A bearing block under a manipulator's platform needs closing at its inner end. The closure also holds the bearings' outer rings in place. Dimensions are from the block's end face and the bearing axis.
- Block: 80 mm wide, 54 mm high, bore 47 mm. Four M4 threads lie at ±23 mm sideways and ±20 mm in height.
- The last outer ring lies 5 mm inside the face. It may be touched only outside 41 mm diameter.
- A shaft end with its locknut, 38 mm in diameter, turns inside and stands out 12 mm from the bearing.
- The platform's underside is 27 mm above the axis.
- Axial load on the rings: about 520 N.
- Grease must stay in and dust out.
- Yearly need: three.

The cover must press on the ring, not on the block. Its spigot is 5.5 mm long for a ring 5 mm deep, so a 0.5 mm gap stays under the plate and all the screws' force reaches the bearing. The spigot is 0.04 mm smaller than the 47 mm bore.

A recess of 41 mm diameter leaves the spigot as a ring that touches only the outer race. It is 12.5 mm deep, which clears the turning shaft end by 0.5 mm, and a 2 mm floor closes it against dust. That sets the plate at 9 mm.

The outline is 80 x 53 mm, so its top edge stays 0.5 mm below the platform. Four counterbores, 5 mm deep, take the M4 heads; 130 N a screw is little. It is milled from 6061: spigot, recess and outline from the inner side, then the counterbores from outside. Edges are broken by 0.4 mm and the aluminium stays bare.

The part in OpenSCAD (millimetres):

```openscad
// Platform cover. z = 0 on the plate's inner face, 0.5 mm outside the block's end face; +z points away from the bearing and +y up, from the bearing axis.

$fn = 96;
eps = 0.01;

PLATFORM_R = 155;
BREAK = 0.4;  // on a cut edge that a hand meets
PILOT = 0.04;
CLAMP_GAP = 0.5;  // under a cover whose spigot clamps a bearing
CLEARANCE = 4.5;  // M4
COUNTERBORE = 8;
SUNK = 5;  // depth of a counterbore
PIVOT_D = 47;
PIVOT_B = 12;
PIVOT_OUTER = 41;
FORK_BACK = 52;
SHIM_T = 4;
PLATE_FLAT = 102;
LUG_L = 44;
LUG_W = 80;
LUG_COVER_T = 9;
LUG_SPACER = 12;
LUG_COVER_SCREW = [23, 20];
LUG_COVER_H = 53;
LUG_COVER_FLOOR = 2;
LUG_LIP = FORK_BACK + SHIM_T - (PLATFORM_R - PLATE_FLAT);
LUG_STACK = 2 * PIVOT_B + LUG_SPACER;
LUG_SPIGOT = LUG_L - LUG_LIP - LUG_STACK + CLAMP_GAP;
SPIGOT_CHAMFER = 0.3;

// A hole down from z = 0, with a chamfer at its mouth.
module hole(d, depth, lead = 0) {
    translate([0, 0, -depth])
        cylinder(h = depth + eps, d = d);
    if (lead > 0)
        translate([0, 0, -lead])
            cylinder(h = lead + eps, r1 = d / 2, r2 = d / 2 + lead + eps);
}

module counterbored(through, lead = 0) {
    hole(CLEARANCE, through + eps);
    hole(COUNTERBORE, SUNK, lead);
}

module broken_rectangle(width, height) {
    x = width / 2;
    y = height / 2;
    polygon([
        [x, y - BREAK], [x - BREAK, y],
        [-x + BREAK, y], [-x, y - BREAK],
        [-x, -y + BREAK], [-x + BREAK, -y],
        [x - BREAK, -y], [x, -y + BREAK]
    ]);
}

module plate() {
    hull() {
        linear_extrude(LUG_COVER_T)
            offset(delta = -BREAK)
                broken_rectangle(LUG_W, LUG_COVER_H);
        translate([0, 0, BREAK])
            linear_extrude(LUG_COVER_T - 2 * BREAK)
                broken_rectangle(LUG_W, LUG_COVER_H);
    }
}

module spigot() {
    r = (PIVOT_D - PILOT) / 2;
    rotate_extrude()
        polygon([
            [0, -LUG_SPIGOT],
            [r - SPIGOT_CHAMFER, -LUG_SPIGOT],
            [r, -LUG_SPIGOT + SPIGOT_CHAMFER],
            [r, 1],
            [0, 1]
        ]);
}

difference() {
    union() {
        plate();
        spigot();
    }
    translate([0, 0, -LUG_SPIGOT])
        rotate([180, 0, 0])
            hole(PIVOT_OUTER, LUG_SPIGOT + LUG_COVER_T - LUG_COVER_FLOOR);  // room for the nut
    for (x = [-1, 1], y = [-1, 1])
        translate([x * LUG_COVER_SCREW[0], y * LUG_COVER_SCREW[1], LUG_COVER_T])
            counterbored(LUG_COVER_T, lead = BREAK);
}
```
